Three poles of a circuit breaker, each a pair of nylon case halves, lie side by side in a stack 53.4 mm wide, and this part clamps them together for life at one of six places, also against the gas pressure of a 10 kA short circuit, which is still to be measured. At each place a hole, 2.5 mm across at its narrowest, runs through the stack between two round recesses, 3.8 mm wide and 0.8 mm deep, whose floors are 51.8 mm apart; similar devices stand against both sides, so nothing may stand proud. It goes in when the stack is complete, stays in a dry cabinet at up to 40 °C, is never undone, and is needed 3 million times a year.

This is a permanent clamp over 51.8 mm that has to end below the surface at both sides. I cut it from annealed brass tube, 2.4 mm across with a 0.3 mm wall, and flare both ends once the poles are stacked.

- **Tube, not a solid rivet:** only a thin wall has to be turned outward, so the press needs little force and doesn't crush the nylon under the flares. Annealed brass is soft enough to flare cold, though the rim stretches by 3.4 / 2.4 - 1 = 42%; tube left hard from drawing would split there. Brass also doesn't rust where the cut leaves it bare.
- **Diameter:** 2.4 mm slips through the 2.5 mm hole.
- **Flares:** at 3.4 mm across, each rests on a ring (3.4 - 2.5) / 2 = 0.45 mm wide and stays 0.2 mm clear of the recess wall. It is 0.3 mm thick, so it ends 0.5 mm below the side of the breaker. Its edges are rounded to 0.25 mm.
- **Hold:** annealing costs strength. The tube's section is π / 4 × (2.4² - 1.8²) = 2.0 mm² and yields at about 100 MPa, so one rivet holds 200 N at most, and all six 1.2 kN. Whether that is enough against the gas stays open until its pressure is measured.

The model, in CadQuery:

```python
"""Rivet."""

import cadquery as cq

POLES = 3
PITCH = 17.8
SIDE = PITCH / 2
RIVET_D, RIVET_WALL, FLARE_D, RIVET_SINK = 2.4, 0.3, 3.4, 0.8

grip, bore = POLES * SIDE - RIVET_SINK, RIVET_D / 2 - RIVET_WALL
rivet = (
    cq.Workplane("XZ")
    .polyline([(bore, 0), (RIVET_D / 2, 0), (RIVET_D / 2, grip), (FLARE_D / 2, grip),
               (FLARE_D / 2, grip + RIVET_WALL), (bore, grip + RIVET_WALL)])
    .close()
    .revolve(360, (0, 0, 0), (0, 1, 0))
    .faces(">Z").edges().fillet(0.25)
    .mirror("XY", union=True)
)

result = rivet
```
